On the axles of a chain-driven robot, three places side by side can each hold a sprocket. Where an axle needs none, this part fills the place, so that one end screw still clamps the whole row with about 25 kN.

The shaft is 29.98 mm in diameter and has two opposite keys, 8 mm wide and 3 mm proud, which run through all three places. Each place is 23 mm long. The neighbours are sprocket hubs 48 mm in diameter or plain rings of 38 mm, bored 30.1 mm. No torque passes through the part. It runs dry in a closed hull, and each robot takes ten, so 1,200 a year.

Its length is the one size that matters for the chains: 23 mm, the same as a sprocket's hub, keeps the neighbours in their planes.

The keys set the diameter. Two slots, 36.6 mm across, let them pass with 0.3 mm of room over their backs. At the keys' sides, slots 8 mm wide like the keys would leave no room: they are broached to 8 D10, which is 0.04 to 0.10 mm wider, and drawn at 8.07 mm. At 44 mm outside, 3.3 mm of wall remains at each slot's corners, where it is thinnest; a 38 mm ring like the neighbours would keep only 0.3 mm.

I turn it from C45 tube, broach the slots and blacken it. Against a 38 mm ring about 265 mm² touches, so 25 kN presses 94 MPa, which the steel bears without settling and slackening the screw. The 30.1 mm bore slips over the shaft by hand, and 0.5 mm chamfers keep burrs off the clamped faces at the round edges. At the slots' edges the broach leaves a burr that would hold the faces apart, so they are broken by 0.2 mm before the part is blackened.

The part in build123d (millimetres):

```python
"""Axle spacer."""

from build123d import *

SPROCKET_L = 23
BEARING_BORE = 30
SPACER_D = 44
SLIP_BORE = 30.1
KEY_W = 8
SLOT_W = KEY_W + 0.07  # the middle of 8 D10
SLOT_EDGE = 0.2
KEY_RISE = 3.3
UP = (Align.CENTER, Align.CENTER, Align.MIN)


def ring(bore, outside, width, edge=0.5):
    with BuildPart() as part:
        Cylinder(outside / 2, width, align=UP)
        Hole(bore / 2)
        chamfer(part.edges().filter_by(GeomType.CIRCLE), edge)
    return part.part


with BuildPart() as spacer:
    add(ring(SLIP_BORE, SPACER_D, SPROCKET_L))
    Box(BEARING_BORE + 2 * KEY_RISE, SLOT_W, 100, mode=Mode.SUBTRACT)  # passes both keys
    chamfer(spacer.edges().filter_by(GeomType.LINE).filter_by(Plane.XY), SLOT_EDGE)  # takes the broach's burr off the clamped faces

result = spacer.part
```
